A thin ball bearing sits on an oval cam and must not creep off it toward the motor. A circlip on the cam's 7 mm hub is meant to stop it, but reaches no further than 6.7 mm from the axis. Fill the gap between them.

With the bearing's face as datum, the circlip starts 0.4 mm away. It has to snap into its groove every time, so leave it some end play. The bearing's inner ring is oval: its bore is 14.5 x 13.5 mm and its outside 15.3 x 14.3 mm. The outer ring, which turns at another speed, starts at 17.7 mm across.

Everything turns at up to 8,500 rpm, in grease. The push along the axis is small. Order quantity: 1,500 a year.

The circlip ends short of the inner ring, whose bore starts 6.75 mm from the axis on the short side. A plain round washer bridges that. At 15 mm in diameter it overlaps the ring's face most across the short axis, and stays more than 1 mm clear of the outer ring all round.

The bore is 7.2 mm, which slides easily over the 7 mm hub. A thickness of 0.3 mm leaves 0.1 mm of end play in the 0.4 mm gap, so the clip always finds its groove.

Something this thin should stay flat and not take a set, hence spring steel. It is laser-cut from hardened strip, with no die to pay for, and tumbled so that no burr lifts it off the bearing.

The model, in CadQuery:

```python
"""Keeper washer."""

import cadquery as cq

cam_head_d = 15  # the washer's outside, the same as the cam's head, a shoulder on the bearing's other side
keeper_bore, keeper_t = 7.2, 0.3  # the washer that shuts the bearing in against the cam's head

result = (
    cq.Workplane("XY")
    .circle(cam_head_d / 2)
    .circle(keeper_bore / 2)
    .extrude(keeper_t)
)
```
